One stepper must swing both of a pod's hold-down fingers together. Design the link between them, under the port plate. Positions are from the pod's axis, x forward; depths are from the plate's underside.

- Crank: turns 180° about (-215, 0) at 10 mm radius, from its rearmost point, where the fingers are closed. Peak torque 0.14 N·m.
- Finger levers: their rollers go from (-10, ±147) to (10, ±147), passing y = ±142.9 midway.
- All three rollers: 5.5 mm across.
- Acetal supports, 9 mm down: lands at x = -40 to -26 with outer walls at y = ±153.15, and an 8 mm boss at (-206, 28).
- Free height: 5.5 to 9.7 mm down.
- Keep clear: the door opening (139 back, 134 to each side), a bulkhead at x = -238, a column with corners at (-225, -116) and (-214, -146), a wall at y = 156 that runs back from x = -97, and, with the fingers closed, arms that reach back to x = -206 at y = ±76.

Wafers are near, in ISO class 2 air. Build rate: 20 a year.

A flat U of 3 mm stainless 17-4PH goes round the door opening and fits the free height. It is laser cut from sheet that is already aged to H1025, since ageing shrinks it by about 0.05%, or 0.15 mm across the yoke. Its four slots are then wire cut for a close fit, and electropolishing removes the burr that would shed particles.

The roller slots are 5.6 mm wide and lie across the travel. They pass on the 20 mm stroke and let the rollers move sideways.

The outer edges run 0.15 mm from the walls. Those lands are only 14 mm long, so alone they would let the yoke cock by 0.15 / 7 rad, about 3 mm at each lever. A lengthwise slot of 8.1 mm on the boss, 173 mm further back, cuts that to 0.2 / 173 x 147 = 0.17 mm.

At 15° before dead centre the crank pushes with 0.14 / (0.010 x sin 15°) = 54 N. Half of it at each lever bends the 18 mm back bar. The bar is weakest at the boss, whose slot leaves 3.5 mm of it at the back and a loop 3 mm wide in front. That spot is to be tested with a finger stalled.

If only the finger on the boss's side stalls as they close, its lever takes all 54 N and bends that spot with 54 x 0.119 = 6.4 N·m. If only the other one stalls, its lever and the crank bend the spot as a couple, with 54 x 0.147 = 7.9 N·m. 304 yields at 205 MPa. The back strip, and the loop at its tip and both roots, would then give way at 205 x 3 x (3.45² + 3 x 2.95²) / 4 = 5800 N·mm, or 5.8 N·m, and the yoke would stay bent. 17-4PH, aged to H1025, yields at 1000 MPa, so that the same spot gives way only at 28 N·m.

The model, in FreeCAD:

```python
"""Hold-down yoke, with the fingers closed. z = 0 is its underside, 9 mm below the plate's; z points up."""

import math
import FreeCAD as App
import Part
from FreeCAD import Vector

SIDES = (-1, 1)
HOLD_Y = 157
HOLD_CRANK = 10
HOLD_MOTOR_X = -215
YOKE_SLOT = 5.6
YOKE_T = 3
YOKE_IN = 137
YOKE_OUT = 153
YOKE_END = -2
YOKE_BOSS = (-206, 28)
YOKE_BOSS_D = 8
YOKE_PINS = [(HOLD_MOTOR_X - HOLD_CRANK, 0), *[(-HOLD_CRANK, s * (HOLD_Y - HOLD_CRANK)) for s in SIDES]]


def outline(points):
    """The face within points (x, y, corner radius), which run anticlockwise."""
    corners = [Vector(x, y, 0) for x, y, radius in points]
    arcs = []
    for i, (x, y, radius) in enumerate(points):
        corner = corners[i]
        back = (corners[i - 1] - corner).normalize()
        ahead = (corners[(i + 1) % len(corners)] - corner).normalize()
        angle = back.getAngle(ahead) / 2
        reach = radius / math.tan(angle)
        inward = (back + ahead).normalize()
        arcs.append((corner + back * reach, corner + inward * (radius / math.sin(angle) - radius), corner + ahead * reach))
    edges = []
    for i, (start, mid, end) in enumerate(arcs):
        edges.append(Part.Arc(start, mid, end).toShape())
        edges.append(Part.LineSegment(end, arcs[(i + 1) % len(arcs)][0]).toShape())
    return Part.Face(Part.Wire(edges))


def slot(x, y, separation, width, rotation=0):
    """A slot through the yoke's thickness, centred on (x, y), with its end centres separation apart."""
    h, r = separation / 2, width / 2
    face = Part.Face(Part.Wire([
        Part.LineSegment(Vector(-h, -r, 0), Vector(h, -r, 0)).toShape(),
        Part.Arc(Vector(h, -r, 0), Vector(h + r, 0, 0), Vector(h, r, 0)).toShape(),
        Part.LineSegment(Vector(h, r, 0), Vector(-h, r, 0)).toShape(),
        Part.Arc(Vector(-h, r, 0), Vector(-h - r, 0, 0), Vector(-h, -r, 0)).toShape(),
    ]))
    solid = face.extrude(Vector(0, 0, YOKE_T))
    solid.Placement = App.Placement(Vector(x, y, 0), App.Rotation(Vector(0, 0, 1), rotation))
    return solid


middle, (boss_x, boss_y), travel = YOKE_PINS[0][0], YOKE_BOSS, 2 * HOLD_CRANK + 1
half = [(middle - 9, -98, 6), (middle + 33, -YOKE_OUT, 6), (YOKE_END, -YOKE_OUT, 2), (YOKE_END, -YOKE_IN, 2), (middle + 41, -YOKE_IN, 6), (middle + 9, -96, 6)]
yoke = outline(half + [(x, -y, radius) for x, y, radius in half[::-1]]).extrude(Vector(0, 0, YOKE_T))

# a third guide beside the crank keeps it from cocking; the thin steel round its slot needs 17-4PH, H1025
yoke = yoke.fuse(slot(boss_x - HOLD_CRANK, boss_y, travel, 2 * YOKE_BOSS_D - 2)).removeSplitter()
yoke = yoke.cut(slot(boss_x - HOLD_CRANK, boss_y, travel, YOKE_BOSS_D + 0.1))

yoke = yoke.cut(slot(*YOKE_PINS[0], travel, YOKE_SLOT, rotation=90))
for x, y in YOKE_PINS[1:]:
    yoke = yoke.cut(slot(x, y - math.copysign(2, y), 5, YOKE_SLOT, rotation=90))

result = yoke
Part.show(result)
```
